A multicopter lifts a 139 kg load on eight rotors. Design the one that turns clockwise, seen from above.

1. Thrust is 170 N in the hover and 335 N at peak, always upward.
2. The drive gives 10 N m, 16 N m at peak, at up to 3,900 rpm.
3. It is clamped between a flat hub face and a 60 mm plate by four M5 screws on a 47 mm circle, and centred on a 20 mm pilot.
4. Two of the four on each aircraft sit on top of their hubs and two hang beneath, so either side may face the hub.
5. The nearest fixed part at the blades' height, a leg, stands 548 mm from the axis.
6. It flies outdoors, in rain.
7. Carbon laminating is not available. We need 160 a year.

Laminated maple with its grain along the blades is strong where a rotor is pulled and bent, and a router carves it without a mould. Two set-ups do it, one for each face, and paint keeps the rain out, except at the leading edges. The tips run at up to 197 m/s, and rain at that speed soon wears through paint into the wood. So polyurethane erosion tape, 0.3 mm thick and 25 mm wide, is wrapped round each leading edge over the cured paint, from 240 mm out to the tip, at the cost of a little drag. Further in, the edge stays below 100 m/s. Each strip weighs about 2 g, and losing one would put the rotor some 120 N out of balance at full speed. Both blades are therefore taped alike before the rotor is balanced, the tape is looked over before each flight, and a worn strip is renewed on both.

The blades reach 482 mm, which leaves 66 mm to the leg. Seen from above, they are widest, 85 mm, between 160 and 210 mm from the axis. The blade angle falls from 21° at 110 mm to 7° at the tip, as the speed rises outward.

At peak each blade lifts 168 N, acting at about 0.7 of the radius. The worst section lies about 290 mm out and is 73 x 6.5 mm. Some 12 N m there make about 50 MPa, with 4 MPa more from spinning. Maple breaks near 100 MPa.

The hub is 24 mm thick with flat, parallel faces, so either face can be clamped to the drive.

CAD program (CadQuery, mm):

```python
"""Rotor cw."""

import math
import cadquery as cq

SIDES = (1, -1)
CLEAR = {3: 3.4, 4: 4.5, 5: 5.5, 6: 6.6, 8: 9}  # ISO 273 medium
HUB_PCD = 47
PILOT = 20
AIRSCREW_HUB = 24
ROTOR_BLADE = ((0, 66, 40, 0, 0), (18, 62, 38, 0, 0), (44, 47, 26, 4, 0.1), (72, 53, 17, 13, 0.4), (110, 72, 12.5, 21, 0.65), (160, 85, 10, 19, 0.7), (210, 85, 8.5, 15, 0.7), (290, 73, 6.5, 11.5, 0.7),
               (370, 56, 5, 9, 0.65), (435, 39, 3.8, 8, 0.6), (462, 27, 3.2, 7.5, 0.55), (482, 13, 2.6, 7, 0.5))


def interval(values, x):
    """The index of the last of the rising values that is not above x."""
    return sum(v <= x for v in values) - 1


def blend(rows, x):
    """The row at x, on curves that pass through the given rows and never overshoot them."""
    k = min(max(interval([r[0] for r in rows], x), 0), len(rows) - 2)
    rates = [[(v - u) / (b[0] - a[0]) for u, v in zip(a, b)] for a, b in zip(rows, rows[1:])]
    slopes = [rates[0], *([2 * p * q / (p + q) if p * q > 0 else 0 for p, q in zip(a, b)] for a, b in zip(rates, rates[1:])), rates[-1]]
    h = rows[k + 1][0] - rows[k][0]
    t = (x - rows[k][0]) / h
    return [(1 + 2 * t) * (1 - t) ** 2 * a + t * (1 - t) ** 2 * h * p + t * t * (3 - 2 * t) * b + t * t * (t - 1) * h * q for a, b, p, q in zip(rows[k], rows[k + 1], slopes[k], slopes[k + 1])]


def stations(rows, count, sizes=(1, 2)):
    """Places at even steps along the skin: a loft through uneven sections bulges."""
    fine = [blend(rows, rows[0][0] + (rows[-1][0] - rows[0][0]) * k / 300) for k in range(301)]
    run = [0]
    for a, b in zip(fine, fine[1:]):
        run.append(run[-1] + math.hypot(b[0] - a[0], max(abs(b[i] - a[i]) for i in sizes)))
    spots = [(min(interval(run, s := run[-1] * k / (count - 1)), 299), s) for k in range(count)]
    return [fine[i][0] + (fine[i + 1][0] - fine[i][0]) * (s - run[i]) / (run[i + 1] - run[i]) for i, s in spots]


BLADE_EDGE, BLADE_CAMBER, BLADE_STEP, HUB_LAND = 0.8, 0.13, 10, 54


def blade_section(x, chord, thick, angle, taper, hand):
    """An oval that its taper draws out to an aerofoil. The leading edge points to +y for hand 1 (anticlockwise from above), and is the higher one."""
    def pole(s, along, across, camber=0):
        y = chord * (along / 2 - 0.115 * taper)
        z = (y - 0.2 * taper * chord) * math.tan(math.radians(angle)) + camber * chord * taper ** 2 + s * (BLADE_EDGE + (thick - BLADE_EDGE) * across) / 2
        return hand * y, z
    back, face = ([pole(s, 1, 0), pole(s, 1, 0.8 * (1 + taper)), pole(s, 0.4 * taper, 1.6 - 0.4 * taper ** 2, BLADE_CAMBER), pole(s, -1, 0.8 * (1 - taper)), pole(s, -1, 0)] for s in SIDES)
    return (
        cq.Workplane("YZ", origin=(x, 0, 0))
        .moveTo(*back[0])
        .bezier(back[1:], includeCurrent=True)
        .lineTo(*face[-1])
        .bezier(face[-2::-1], includeCurrent=True)
        .close()
        .val()
    )


def blades(rows, hand):
    """From tip to tip; they thrust toward +z."""
    both = [*((-x, chord, thick, -angle, -taper) for x, chord, thick, angle, taper in rows[:0:-1]), *rows]
    return cq.Solid.makeLoft([blade_section(*blend(both, x), hand) for x in stations(both, 2 * (rows[-1][0] // BLADE_STEP) + 1)])


rows = ROTOR_BLADE
hand = -1

hub_lands = (
    cq.Workplane("XY")
    .pushPoints([(0, 0, s * AIRSCREW_HUB * 3 / 4) for s in SIDES])
    .box(2 * HUB_LAND, 2 * HUB_LAND, AIRSCREW_HUB / 2)
)
pilot_hole = cq.Workplane("XY").circle((PILOT + 0.2) / 2).extrude(AIRSCREW_HUB, both=True)
screw_holes = (
    cq.Workplane("XY")
    .polarArray(HUB_PCD / 2, 45, 360, 4)
    .circle(CLEAR[5] / 2)
    .extrude(AIRSCREW_HUB, both=True)
)

# glued up from maple boards, the grain along the blades; erosion tape goes round the painted leading edges from 240 out
result = (
    cq.Workplane(obj=blades(rows, hand))
    .cut(hub_lands)
    .cut(pilot_hole)
    .cut(screw_holes)
)
```
